- Holds the moving end of an energy chain, which brings hoses and leads to the sliding carriage of a pallet changer.
- Datum: the front face of an upright steel post, on the upright line through the middle of the chain's end bracket. The post is 10 thick and 200 wide, and extends 30 to the right of that line. This part rests on its top edge and reaches to the rear.
- The chain ends in a plastic bracket, 40 wide and 78 long, 36 high, that stands on top. Its centre is 161 behind the datum. Two M6 screws, 50 long, pass down through it at 130 and 192.
- Chain, hoses and jolts: allow 100 N at the bracket.
- Room: 90 wide, 230 to the rear, 12 high.
- 40 a year; painted with the carriage.

This is a short cantilever under a light load: a flat bar shape, laser-cut from 8 mm S235 and welded to the post.

It is 60 wide, so the 40 mm bracket stands fully on it and its right edge ends flush with the post. It is 205 long, 5 beyond the bracket's rear end. The two rear corners are rounded by 10, because hoses and hands come near them.

The load hangs 151 mm behind the post's rear face. That gives 100 N x 151 mm / (60 x 8² / 6) = 24 MPa, and a sag of about 0.2 mm. Stress would allow a thinner plate, but the bracket's screws need a thread: 8 mm is 1.3 times the diameter of an M6, so both holes are tapped straight into the arm. The screws reach 14 mm below the bracket and pass right through.

The part in build123d (millimetres):

```python
"""Hose arm."""

from build123d import *

def grid(xs, ys):
    return [(x, y) for y in ys for x in xs]


def pair(middle, spacing):
    return [middle - spacing / 2, middle + spacing / 2]


RAIL_45 = dict(w=45, h=38, pitch=105, screw=12, bore=20, sunk=17, cap=4, room=0.1)
FLANGED_45 = dict(rail=RAIL_45, w=120, waist=86, h=60, gap=9.5, body=129, length=171, holes=(80, 100), screw=12, deep=16, room=0.3)
HIGH_45 = dict(rail=RAIL_45, w=86, waist=86, h=70, gap=9.5, body=97, length=139, holes=(60, 60), screw=10, deep=17, room=0.2)
SEAT = 2
WALL_REAR = 1135
CARRIAGE_Y = WALL_REAR + FLANGED_45["h"] - 2 * SEAT
CARRIAGE_T = 15
CARRIAGE_BACK = CARRIAGE_Y + CARRIAGE_T
BLOCK_PAD_T = 8
ARM_W = 60
ARM_L = 205
ARM_T = 8
BEAM_Y = CARRIAGE_BACK + BLOCK_PAD_T + HIGH_45["h"] - 2 * SEAT
BEAM_T = 12
BEAM_BACK = BEAM_Y + BEAM_T
TRAY_Y = BEAM_BACK + 60
CHAIN_SCREWS = pair(0, 62)


def outline(*corners, radius=0):
    """A polygon; a corner given with a third number is rounded to it."""
    with BuildSketch() as shape:
        Polygon(*[c[:2] for c in corners], align=None)
        for c in corners:
            if r := c[2] if len(c) > 2 else radius:
                fillet(shape.vertices().sort_by_distance((*c[:2], 0))[0], r)
    return shape.sketch


def holes(places, d, top, depth=None, plane=Plane.XY):
    """Holes from the face at height top; right through the piece if no depth is given."""
    with Locations(plane.offset(top)), Locations(*places):
        Hole(d / 2, depth) if depth is None else Cylinder(d / 2, depth, align=(Align.CENTER, Align.CENTER, Align.MAX), mode=Mode.SUBTRACT)


ARM_TAPS = grid([0], [TRAY_Y - CARRIAGE_Y + y for y in CHAIN_SCREWS])

with BuildPart() as part:
    extrude(outline((-ARM_W / 2, 0), (ARM_W / 2, 0), (ARM_W / 2, ARM_L, 10), (-ARM_W / 2, ARM_L, 10)), ARM_T)
    holes(ARM_TAPS, 6, ARM_T)

result = part.part
```
